This piece keeps hair from winding round the brush roller of a robot vacuum.

- Datum: the roller's axis at its middle; x along it, y rearward, z up.
- Roller: bristle tufts reach a radius of 20.9 mm and are 3.9 mm wide along x at their tips. They stand every 5.4 mm, at x = ±2.7, ±8.1 and so on to ±89.1. Rubber blades between the rows reach 19.4 mm and run unbroken.
- Guard: floor at z = -16.2, a rib up to z = -9.2 whose rear face is at y = 21, and end lugs 184.4 mm apart.
- Behind: a sliding latch comes as near as y = 23.2. The plate that covers the latches is welded in after this piece; its front edge is at y = 22.6, from z = -11.8 to -10.3.
- Above: two ribs of the housing, at x = ±88.5 to ±90.5, end at z = -6.8.
- Load: a stalled roller pulls with up to 8 N in all. Normal speed is 1,050 rpm.
- Yearly need: 100,000.

Hair can be stopped only where the tufts leave gaps, and the unbroken blades limit how deep a tooth may go. The teeth end at a radius of 19.6 mm: 1.3 mm inside the tufts' tips and 0.2 mm outside the blades.

There are 31 teeth at the tufts' pitch of 5.4 mm, each in the middle of a gap. At the tufts' tips a gap is 1.5 mm wide and a tooth's finger 1.1 mm, so 0.2 mm stays free on each side.

The fingers stand on uprights that taper from 3.2 to 1.6 mm, which puts the most material at the root where the pull bends them. A strip 184 mm long and 1.3 mm thick joins them. It fits between the end lugs, behind the guard's rib and 0.2 mm under the housing's ribs.

The comb is injection moulded in ABS as a flat piece without slides, with its gate at one end. The strip's lower edge stands on the guard's floor and is welded there.

The model, in CadQuery:

```python
"""Comb. Stands behind the roller; its teeth reach 1.3 in between the tufts and clear the blades.
The origin lies on the floor under the robot's drive axle; the roller's axis is at y = -97, z = 21."""

import cadquery as cq

ROLLER_Y = -97
ROLLER_Z = 21
ROLLER_R = 21
BLADE_R = 19.4
TUFTS = 17
TUFT_PITCH = 5.4
GUARD_Z = 3
FRAME_Z = 12

places, face = [k * TUFT_PITCH for k in range(2 - TUFTS, TUFTS - 1)], ROLLER_Y + ROLLER_R + 0.1
plane = cq.Plane.named("XZ", origin=(0, face, 0))

tooth = (
    cq.Workplane(plane)
    .polyline([(-1.6, FRAME_Z + 1), (1.6, FRAME_Z + 1), (0.8, ROLLER_Z + 3), (-0.8, ROLLER_Z + 3)])
    .close()
    .extrude(-1.3)
)
comb = (
    cq.Workplane(plane)
    .moveTo(0, (GUARD_Z + 1.8 + FRAME_Z + 2) / 2)
    .rect(184, FRAME_Z + 2 - (GUARD_Z + 1.8))
    .extrude(-1.3)
)
for x in places:
    comb = comb.union(tooth.translate((x, 0, 0)))

ribs = (
    cq.Workplane(plane)
    .pushPoints([(x, ROLLER_Z) for x in places])
    .rect(1.1, 5)
    .extrude(face - (ROLLER_Y + BLADE_R + 0.2))
)

result = comb.union(ribs)
```
